We need a disc that holds a toy's millstone down on its motor shaft. Two lie on each other and work as one. All positions are from the stone's axis.

Below them, a 5 mm washer with a 2.7 mm hole sits on the shaft's end. A 2.3 mm tapping screw passes down the axis into the hollow shaft; its 4.4 mm head bears on the upper disc. Four more 2.3 mm tapping screws come from above at (±7.8, ±7.8), and their threads must find hold here. Two flat keys pass through at (0, ±10), each 3 mm along x and 6 along y. They must slide through by hand.

When a child pushes the mill, the centre screw pulls with up to 40 N and each outer screw with about 12 N. The stone turns inside a 40 mm bore, at 39 rpm. Volume: 40,000 discs a year.

Two discs of 3 mm plywood give the outer screws 6 mm of wood, and the laser cuts both from one drawing. Their four holes are 1.6 mm, so that the 2.3 mm threads cut their own way. At 12 N a screw the wood is hardly loaded.

The centre hole is 2.5 mm and lets its screw pass, because that thread has to pull on the shaft below. The screw's head then bears on a ring of about 10 mm², so 40 N presses the wood with 4 MPa.

The key holes are 3.2 x 6.2 mm, which leaves 0.2 mm of play. The discs are held by screws and only need lining up. The outside is 35 mm across and clears the 40 mm bore by 2.5 mm all round.

The part in OpenSCAD (millimetres):

```openscad
// Cap disc.

$fn = 96;

T = 3;  // bought at 2.9 to 3.1
STONE_D = 35;
STONE_SCREW_CIRCLE = 22;
KEY_R = 10;
KEY_TAB = 6;
KEY_PLAY = 0.2;
SCREW_HOLE = 2.5;
SCREW_PILOT = 1.6;

module disc_outline(screw_hole) {
    difference() {
        circle(d = STONE_D);
        for (k = [0:3])
            rotate(45 + 90 * k)
                translate([STONE_SCREW_CIRCLE / 2, 0])
                    circle(d = screw_hole);
    }
}

linear_extrude(T)
    difference() {
        disc_outline(SCREW_PILOT);
        for (side = [-1, 1])
            translate([0, side * KEY_R])
                square([T + KEY_PLAY, KEY_TAB + KEY_PLAY], center = true);
        circle(d = SCREW_HOLE);
    }
```
